Each of the two front doors in our laser cutter's base needs a member over its opening to hold the top pivot. One part must serve left and right.

Datum: machine centre line (x), front face (y), floor (z); right side given. It runs from a post's face at x = 25 to a girder's face at x = 798; the girder spans z = 465 to 665. The front sheet's back is at y = 2. The opening ends at z = 460, which is your underside. A cross tube starts at z = 565.

The pivot axis is at x = 51, y = 15. Its tapped steel boss, 9.8 across and 12 long, sits flush in your underside. A door-stop boss, 16 across, is welded under you at x = 400, y = 36.

The door weighs 4.5 kg, its centre 415 from the pivots, which stand 265 apart. We need 160 a year.

The door's weight pulls the top pivot sideways with 4.5 x 9.81 x 415 / 265 = 69 N, only 26 mm from the post. Strength is no issue; the part mainly has to offer faces to weld to.

I saw it from S235 rectangular tube, 50 x 80 x 3 mm, 773 mm long, so that it butts between post and girder. The 50 mm depth runs from y = 2 to 52 and covers the door-stop boss, which ends at y = 44. The 80 mm height ends at z = 540, clear of the cross tube, and laps the girder by 75 mm for the weld.

The pivot's boss gets a 10 mm hole, 12 mm forward of the tube's middle, where the underside is still flat. A second hole at the other end mirrors it, so the same piece fits both sides. The spare hole stays open and vents the tube while its ends are welded.

The model, in CadQuery:

```python
"""Lintel. The origin is the tube's middle, which stands at x = 411.5, y = 27, z = 500 on the machine's right side."""

import cadquery as cq

SKIN = 2
CROSS_WALL = 3
GIRDER = 200
GIRDER_X = 898
CROSS_W = 50
CROSS_L = 2 * GIRDER_X - GIRDER
MULLION_Y = SKIN + CROSS_W / 2
DOOR_X = 32
PIVOT_X = 19
PIVOT_Y = 15
LINTEL_L = (CROSS_L - CROSS_W) / 2
LINTEL_H = 80
WALL_BOSS = {5: 10, 6: 12, 8: 16}


def about(size, middle=0):
    return middle - size / 2, middle + size / 2


def tube(w, h, wall, length):
    """A cold-formed hollow section along x."""
    outer = cq.Workplane("XY").box(length, w, h).edges("|X").fillet(2 * wall)
    inner = cq.Workplane("XY").box(length, w - 2 * wall, h - 2 * wall).edges("|X").fillet(wall)
    return outer.cut(inner)


pivots = (
    cq.Workplane("XY", origin=(0, 0, -LINTEL_H / 2))
    .pushPoints([(x, PIVOT_Y - MULLION_Y) for x in about(LINTEL_L + CROSS_W - 2 * (DOOR_X + PIVOT_X))])  # for a right or a left door
    .circle(WALL_BOSS[5] / 2)
    .extrude(CROSS_WALL)
)

result = tube(CROSS_W, LINTEL_H, CROSS_WALL, LINTEL_L).cut(pivots)
```
